A spring mechanism has one shaft that carries two end cranks, a cam, a drive wheel and spacer rings. All must keep their angle to each other, and the whole stack must stay clamped lengthwise.

Positions run along the shaft from the inner face of the left end washer:

- right end washer's inner face at 165; the washers bear on the cranks and must be drawn together
- left bearing's centre at 17, right bearing's at 137.5; the right one is also a backstop, whose race must turn with the shaft
- cam from 61 to 73, drive wheel from 112 to 125
- bought inner rings with a 20 bore; the other hubs will be cut to suit your shaft
- a spring pulls each crank with up to 930 N, in planes at −31 and 196
- torque up to 37 N m, and 68 N m on the backstop's race as it bites

Make 3,000 a year, for 10,000 operations each.

Five hubs, with the backstop's race, need the same angular lock, so one profile over the full length is simplest: a straight spline with six teeth, 16 root, 20 tip and 4 wide. It is sold as cold-drawn C45 bar. The teeth's tips also centre the 20 mm rings. ISO 14 centres on the core and leaves the tips 0.30 to 0.43 mm under 20 (a11), too loose for that, so the bar must be ordered with its tips drawn to 20 h9. The shaft then needs only sawing and end threads.

Bending and the backstop's bite govern. The right spring pulls 58.5 mm outside its bearing: 930 × 58.5 = 54 N m, or 135 MPa on the 16 mm core. Torque adds 37,000 / 804 = 46 MPa of shear, and at most 68,000 / 804 = 85 MPa as the backstop bites. Even 135 and 85 MPa together come to only 200 MPa (von Mises), which is moderate for drawn C45.

The shaft is 164 mm long, 1 mm less than the space between the washers. They therefore press on the stack and never on the shaft's ends. An M8 thread, 17 deep, in each end takes the screw that draws them in, and leaves 4 mm of core round it.

The part in OpenSCAD (millimetres):

```openscad
// Camshaft. A screw in each end clamps cranks, rings, sleeves, cam and drive wheel together.
// z = 0 is its left end, 0.5 to the right of the left end washer's inner face

$fn = 96;

PLAY = 0.5;  // between each end of the shaft and its washer
CAM_SPLINE = [16, 20, 4];  // ISO 14, 6 x 16 x 20
END_WASHER_T = 5;
CRANK_T = 16;
CRANKS_X = [26, 185];  // left faces, from a zero 31 to the left of the left end washer's inner face
M8_PITCH = 1.25;
eps = 0.01;

CAMSHAFT_X = [CRANKS_X[0] + END_WASHER_T + PLAY, CRANKS_X[1] + CRANK_T - END_WASHER_T - PLAY];

length = CAMSHAFT_X[1] - CAMSHAFT_X[0];

// Ends in the drill's point.
module blind_hole(d, depth, point = 140) {
    rotate_extrude()
        polygon([
            [0, -eps],
            [d / 2, -eps],
            [d / 2, depth],
            [0, depth + d / 2 / tan(point / 2)]
        ]);
}

// Blind threads; the core drill goes two pitches deeper.
module tap(d, pitch, depth) {
    blind_hole(round((d - pitch) * 10) / 10, depth + 2 * pitch);
    translate([0, 0, -eps])
        cylinder(d = d, h = depth + eps);
}

// ISO 14 straight spline; a tooth points along x.
module spline_section(sizes) {
    root = sizes[0];
    tip = sizes[1];
    tooth = sizes[2];

    intersection() {
        for (angle = [0, 60, 120])
            rotate(angle)
                square([2 * tip, tooth], center = true);
        circle(d = tip);
    }
    circle(d = root);
}

difference() {
    linear_extrude(length)
        spline_section(CAM_SPLINE);

    tap(8, M8_PITCH, 17);
    translate([0, 0, length])
        mirror([0, 0, 1])
            tap(8, M8_PITCH, 17);
}
```
